We need the planet gear for the slow stage of a wheel gearmotor. Four of them share the load between a sun and a fixed ring.

- Sun: 28 teeth, module 0.6, 20°, shifted out by 0.4 module.
- Ring: 84 teeth, shifted to suit a planet cut 0.4 module inward.
- Orbit: 16.8 mm from the sun's axis.
- Pin: hardened and ground, 7.99 mm in diameter. Between its head and a hardened washer there are 10.2 mm.

At the 3 s peak each tooth mesh carries 618 N and the pin 1,235 N. The planet turns on its pin at 281 rpm, 375 at most, in grease, and reverses often. Play at the wheel matters, so keep the flanks close and the bearing tight. We build 12,000 a year.

Ring and sun leave (84 − 28)/2 = 28 teeth for the planet, shifted in by 0.4 module to keep the 16.8 mm centre distance. I thin each tooth by only 0.02 mm, because this play goes straight to the wheel.

A plain bush would add wear and play under 1,235 N, so the gear runs on a needle cage, 8 × 11 × 10. The 11 mm bore is itself the outer raceway. That leaves (14.8 − 11)/2 = 1.9 mm of metal under the tooth roots.

The width is 10 mm, which leaves 0.2 mm of end play. Peak load on a tooth is 618/(10 × 0.6) = 103 MPa before the form factor, which a case-hardened tooth bears well.

The blank is turned from 16MnCr5, hobbed and case-hardened, which gives hard flanks and a hard raceway in one treatment. Bore and faces are then ground. Tooth ends are chamfered 0.3 mm and the bore 0.2.

The part in build123d (millimetres):

```python
"""Output planet."""

import math
from build123d import *

EDGE = 0.3
MODULE, PRESSURE_ANGLE, SHIFT, BACKLASH = 0.6, 20, 0.4, 0.02  # suns shifted out, planets and ring in
PLANET2_TEETH = 28
PLANET2_W = 10
PLANET2_BORE = 11


def turned(point, angle):
    c, s = math.cos(math.radians(angle)), math.sin(math.radians(angle))
    return (point[0] * c - point[1] * s, point[0] * s + point[1] * c)


def chamfered(outer, inner=None):
    """The corners (radius, z) of a turned section, outside and inside, with their chamfers."""
    inner = inner or [(0, outer[0][1]), (0, outer[-1][1])]
    ring = [(p[0] / 2, p[1], p[2] if len(p) > 2 else 0) for p in outer + inner[::-1]]
    corners = []
    for k, (r, z, size) in enumerate(ring):
        ways = [Vector(q[0] - r, q[1] - z).normalized() * size for q in (ring[k - 1], ring[(k + 1) % len(ring)])] if size else [Vector(0, 0)]
        corners.append([(r + way.X, z + way.Y) for way in ways])
    return sum(corners[: len(outer)], []), sum(corners[len(outer) :], [])[::-1]


def section(outer, inner=None):
    outside, inside = chamfered(outer, inner)
    with BuildSketch(Plane.XZ) as sketch:
        Polygon(*outside, *inside[::-1], align=None)
    return sketch.sketch


def plain(d, length, edge=EDGE):
    return [(d, 0, edge), (d, length, edge)]


def gear_flank(teeth, shift, tip, root, thinner):
    """Radius and half tooth angle at the root, and at the foot, middle and tip of the involute."""
    alpha = math.radians(PRESSURE_ANGLE)
    base = MODULE * teeth / 2 * math.cos(alpha)
    at_pitch = (MODULE * (math.pi / 2 + 2 * shift * math.tan(alpha)) - thinner) / (MODULE * teeth) + math.tan(alpha) - alpha
    foot = max(base, root)
    half = lambda r: math.degrees(at_pitch - math.tan(math.acos(base / r)) + math.acos(base / r))
    return [(root, half(foot)), *[(r, half(r)) for r in (foot, (foot + tip) / 2, tip)]]


def gear_outline(teeth, shift, addendum=1, dedendum=1.25, thinner=BACKLASH):
    """Involute teeth, the first on +x."""
    pitch_r = MODULE * (teeth / 2 + shift)
    root, foot, middle, tip = gear_flank(teeth, shift, pitch_r + addendum * MODULE, pitch_r - dedendum * MODULE, thinner)
    step, edges = 360 / teeth, []
    for k in range(teeth):
        at = lambda p, side, more=0: turned((p[0], 0), k * step + side * p[1] + more)
        for side in (-1, 1):
            edges.append(Edge.make_three_point_arc(at(foot, side), at(middle, side), at(tip, side)))
            if foot[0] > root[0]:
                edges.append(Edge.make_line(at(root, side), at(foot, side)))
        edges.append(Edge.make_three_point_arc(at(tip, -1), at(tip, 0), at(tip, 1)))
        edges.append(Edge.make_three_point_arc(at(root, 1), at(root, 0, step / 2), at(root, -1, step)))
    with BuildSketch() as sketch:
        make_face(edges)
    return sketch.sketch


def tip_d(teeth, shift):
    return MODULE * (teeth + 2 + 2 * shift)


teeth = PLANET2_TEETH
width = PLANET2_W
bore = PLANET2_BORE

with BuildPart() as gear:
    extrude(gear_outline(teeth, -SHIFT), amount=width)
    revolve(section(plain(tip_d(teeth, -SHIFT) + 0.1, width, EDGE + 0.05), plain(bore, width, 0.2)), Axis.Z, mode=Mode.INTERSECT)

result = gear.part
```
